A plate under the ram of a badge press decides whether the upper die's ring moves with the plug or lets it pass. Datum: centre of its underside, ram raised.

Above: a 10 mm ram pilot through the centre, with an 18 mm washer bringing 2.5 kN down. A 7 mm guide rod at x = 15 is pressed in from z = 15.5 to 3.5, its last 4 mm knurled at 6.83. The frame's underside, at z = 15.5, must stop the rise.

Below: the plug's neck, 50.7 mm across, reaches up to z = 3.5, with a 3 mm key at +x out to 28.5 mm radius and a 2.5 mm vent at 16 mm radius, 120°.

The ring's three 5 mm pins stand on a 30.5 mm radius. At 75.2°, 195.2° and 315.2° they must pass, rising to z = 7.4; turned back 14.4°, they must be stopped. Pegs beside the plate leave 38 mm radius. 30,000 yearly.

Pins that pass in one position and stop in another need holes beside solid lands. I mould the plate in ABS, 72 mm across and 7 mm thick.

Three 7.5 mm through holes give each pin 1.25 mm all round. Turning back 14.4° moves a pin 7.7 mm, so its edge lands about 1.4 mm beyond the hole, on a part of the plate left full for it. Elsewhere the rim is cored from below to a 3.5 mm skin.

A 3.5 mm deep recess centres the plug's neck, with a groove for its key. The washer sits 1 mm deep on top, leaving a 2.5 mm web that is squeezed between washer and plug at 2500/172 ≈ 15 MPa.

Round the rod an 11.5 mm boss rises to z = 15.5. It gives the rod 12 mm of grip and is also the stop against the frame. The rod's hole narrows with its draft, so it tightens on the knurl. The vent runs straight through.

A 12 mm boss would overhang the washer's seat by 0.2 mm at its foot, an undercut that holds the mould's steel. At 11.5 mm across it just clears the seat, and leaves 2.2 mm of wall round the rod.

The model, in FreeCAD:

```python
"""Ram plate."""

from math import asin, cos, degrees, radians, sin, tan

import FreeCAD as App
import Part
from FreeCAD import Vector

DRAFT = 0.6
WALL = 3.5
THIN_WALL = 2.5
RIB = 2.2
RIM_R = 1
WIDE_WASHER = 18  # ISO 7092 M10
RUN_FIT = 0.25
SLIP_FIT = 0.45
PEG_X = 41.5
PEG_D = 5.4
KEY_W = 3
UPPER_Z = 60.5
UPPER_H = 19
LINER_H = 14
MODE_GAP = 8
PIN_LAND = 5.2
PIN_HOLE = 7.5
PIN_CIRCLE = 30.5
PIN_ANGLES = (68, 188, 308)
FINGER_W = 5
SHIFT = degrees(asin((PEG_D + FINGER_W) / 2 / PEG_X))
PLATE_D, PLATE_T = 72, 7
PLATE_Z = UPPER_Z + UPPER_H + MODE_GAP
PLUG_RECESS = 8
NECK_D = 51
NECK_KEY = 3
PLUG_Z = UPPER_Z + PLUG_RECESS
PLUG_RIM = LINER_H - PLUG_RECESS
PLUG_H = PLATE_Z + PLATE_T - WALL - PLUG_Z
VENT_D, VENT_CIRCLE, VENT_ANGLE = 2.5, 16, 120
WASHER_SEAT = 1
HEAD_Z = 103
PILOT_D = 10
ROD_X = 15
ROD_D = 7
ROD_BOSS = 11.5  # its foot clears the washer's seat


def lean(height):
    return height * tan(radians(DRAFT))


def polar(r, angle):
    return r * cos(radians(angle)), r * sin(radians(angle))


def stud(d, z0, z1, at=(0, 0)):
    """A drafted round boss or hole, d across at z0 and narrowing toward z1."""
    height = abs(z1 - z0)
    return Part.makeCone(
        d / 2, d / 2 - lean(height), height, Vector(*at, z0), Vector(0, 0, z1 - z0)
    )


def rib(t, z0, z1, start, end):
    """A drafted rib or groove from start to end, t thick at z0 and narrowing toward z1."""
    run, tip = Vector(*end, 0) - Vector(*start, 0), t / 2 - lean(abs(z1 - z0))
    side = Vector(-run.y, run.x, 0).normalize()
    points = [
        Vector(*start, z) + side * x
        for x, z in [(-t / 2, z0), (t / 2, z0), (tip, z1), (-tip, z1)]
    ]
    return Part.Face(Part.makePolygon(points + points[:1])).extrude(run)


recess, stop = PLATE_T - WALL, HEAD_Z - PLATE_Z

# beside each hole a land stops the ring's pin when the ring is turned back
spread = 2 * lean(recess)
land_y = (RIB - PIN_LAND) / 2
land = rib(
    PIN_HOLE + RIB + PIN_LAND + spread,
    recess,
    0,
    (PIN_CIRCLE - PIN_HOLE, land_y),
    (PIN_CIRCLE + PIN_HOLE, land_y),
)
pockets = stud(PLATE_D - 2 * THIN_WALL, 0, recess)
pockets = pockets.cut(stud(NECK_D + 2 * RIB + spread, recess, 0))
pockets = pockets.cut(rib(2 * KEY_W + spread, recess, 0, (0, 0), (PLATE_D / 2, 0)))
for a in PIN_ANGLES:
    pockets = pockets.cut(land.rotated(Vector(0, 0, 0), Vector(0, 0, 1), a + SHIFT))

plate = stud(PLATE_D, 0, PLATE_T)
plate = plate.makeFillet(RIM_R, [e for e in plate.Edges if e.BoundBox.ZMin > PLATE_T / 2])
plate = plate.cut(pockets)
plate = plate.cut(stud(NECK_D - 2 * lean(PLUG_H - PLUG_RIM - recess) + SLIP_FIT, 0, recess))
plate = plate.cut(
    rib(KEY_W + RUN_FIT, 0, recess, (NECK_D / 2 - 1, 0), (NECK_D / 2 + NECK_KEY + SLIP_FIT, 0))
)
plate = plate.fuse(stud(ROD_BOSS, PLATE_T, stop, (ROD_X, 0)))  # meets the frame at the top of the stroke
plate = plate.cut(stud(ROD_D, stop, recess, (ROD_X, 0)))  # its draft makes it tight on the rod's knurl
plate = plate.cut(stud(WIDE_WASHER + SLIP_FIT, PLATE_T, PLATE_T - WASHER_SEAT))
plate = plate.cut(stud(PILOT_D + RUN_FIT, PLATE_T, recess))
plate = plate.cut(stud(VENT_D, PLATE_T, 0, polar(VENT_CIRCLE, VENT_ANGLE)))
for a in PIN_ANGLES:
    plate = plate.cut(stud(PIN_HOLE, 0, PLATE_T, polar(PIN_CIRCLE, a + SHIFT)))

result = plate.removeSplitter()
Part.show(result)
```
